A pinion hangs on the lower end of a vertical gearbox shaft and must not slide off. Design the part that holds it; 150 a year.

Datum: the pinion's lower end face. Its bore is 32 mm, with a keyway that reaches 19.3 mm from the axis, and its tooth roots start at 27.5 mm from the axis. The shaft ends 1 mm inside the bore and has an M12 thread; the screw's head is 18 mm across and 12 mm high. The bed passes 23 mm below the face; from 25 mm off the axis, a raised part of it passes only 1 mm below.

The teeth are straight and give no thrust, so a clamping force of 5 kN is plenty. The part turns with the shaft at up to 290 rpm, among oil and some dust.

The washer must bridge the bore and bear on the pinion, not on the shaft, which ends 1 mm short. At 44 mm across it reaches 22 mm from the axis: past the keyway's 19.3 mm, so the key is shut in, well inside the tooth roots, and 3 mm short of the bed's raised part.

It is 4 mm thick. Under the screw's head, 5 kN gives 5,000 / (π × 18 × 4) = 22 MPa of shear. Bending counts for more: the head presses at 9 mm from the axis and the bore's edge holds at 16 mm, so the section on each side of the hole carries 5,000 × (16 − 9) / (2 × π) = 5,570 N mm. It is 15.25 mm wide and gives way at 235 × 15.25 × 4² / 4 = 14,300 N mm, so the washer bears 2.6 times the load, or 13 kN. A fully tightened M12 screw pulls 40 kN or more and would dish it. The screw is therefore tightened to only 0.2 × 5,000 × 0.012 = 12 N m, and set with threadlocker. Washer and head together take 16 of the 23 mm above the bed. The hole is 13.5 mm for the M12 screw.

S235 plate is enough. It is laser-cut, tumbled to take off the sharp edge, and zinc-plated. Nothing about it needs a lathe.

The model, in build123d:

```python
"""Track washer. z = 0 is its lower face, under the screw's head; the pinion's end face lies at z = 4."""

import math
from build123d import *

AXES = {"+X": Vector(1, 0, 0), "-X": Vector(-1, 0, 0), "+Y": Vector(0, 1, 0), "-Y": Vector(0, -1, 0), "+Z": Vector(0, 0, 1), "-Z": Vector(0, 0, -1)}
PITCH = {3: 0.5, 4: 0.7, 5: 0.8, 6: 1, 8: 1.25, 10: 1.5, 12: 1.75, 16: 2, 20: 2.5}
CLEAR = {3: 3.4, 4: 4.5, 5: 5.5, 6: 6.6, 8: 9, 10: 11, 12: 13.5, 16: 18}


def direction(axis):
    """An axis by its name, or any other way."""
    return AXES[axis] if isinstance(axis, str) else Vector(axis).normalized()


def facing(axis, at=(0, 0, 0)):
    """The plane through a point that looks along an axis."""
    return Plane(at, x_dir=(0, 1, 0) if axis in ("+X", "-X") else (1, 0, 0) if axis in AXES else None, z_dir=direction(axis))


def tap_drill(holes):
    return round(holes.d - (holes.pitch or PITCH[holes.d]) + 1e-6, 1)


def drilled_depth(holes):
    return holes.depth + (2 * (holes.pitch or PITCH[holes.d]) if holes.kind == "tap" else 0)


TRACK_WASHER = (44, 4)


def outline(corners, plane=Plane.XY):
    """A face through (u, v) or (u, v, corner radius)."""
    face = Face(Wire.make_polygon([c[:2] for c in corners]))
    for c in corners:
        if len(c) > 2:
            face = face.fillet_2d(c[2], [face.vertices().sort_by_distance((*c[:2], 0))[0]])
    return plane * (face if face.normal_at().Z > 0 else -face)


def chamfered(corners):
    """The points of a turned half section, from (radius, z) or (radius, z, chamfer)."""
    points = []
    for k, c in enumerate(corners):
        ends = (corners[k - 1], corners[(k + 1) % len(corners)])
        points += [tuple(p + (q - p) * c[2] / math.dist(c[:2], e[:2]) for p, q in zip(c[:2], e)) for e in ends] if len(c) > 2 else [c]
    return points


def spun(corners):
    return Solid.revolve(outline(corners, Plane.XZ), 360, Axis.Z)


def turn(corners, axis="+Z", at=(0, 0, 0), mode=Mode.ADD):
    """Revolves a half section with chamfers."""
    sweep_round(chamfered(corners), axis, at, mode)


def sweep_round(corners, axis="+Z", at=(0, 0, 0), mode=Mode.ADD):
    """Revolves a half section with corner radii."""
    revolve(facing(axis, at) * outline(corners, Plane.XZ), Axis(at, AXES[axis]), mode=mode)


def drill(*groups):
    """Threads are plain, at their major diameter; a blind one is drilled two pitches deeper. A blind reamed hole ends in the drill's point."""
    tools = []
    for g in groups:
        steps = [(g.d / 2, -g.depth), (tap_drill(g) / 2, -g.depth), (tap_drill(g) / 2, -drilled_depth(g))] if g.kind == "tap" else [(g.d / 2, -g.depth)]
        tool = spun([(0, 0), (g.d / 2, 0), *steps, (0, steps[-1][1] - 0.3 * g.d * (g.kind == "ream"))])
        tools += [facing(g.axis, p).location * tool for p in g.points]
    add(tools, mode=Mode.SUBTRACT)


def turned(corners, *holes):
    with BuildPart() as p:
        turn(corners)
        if holes:
            drill(*holes)
    return p.part


def washer_section(d, hole, t):
    return [(hole / 2, 0), (d / 2, 0), (d / 2, t), (hole / 2, t)]


d = TRACK_WASHER[0]
hole = CLEAR[12]
t = TRACK_WASHER[1]

result = turned(washer_section(d, hole, t))
```
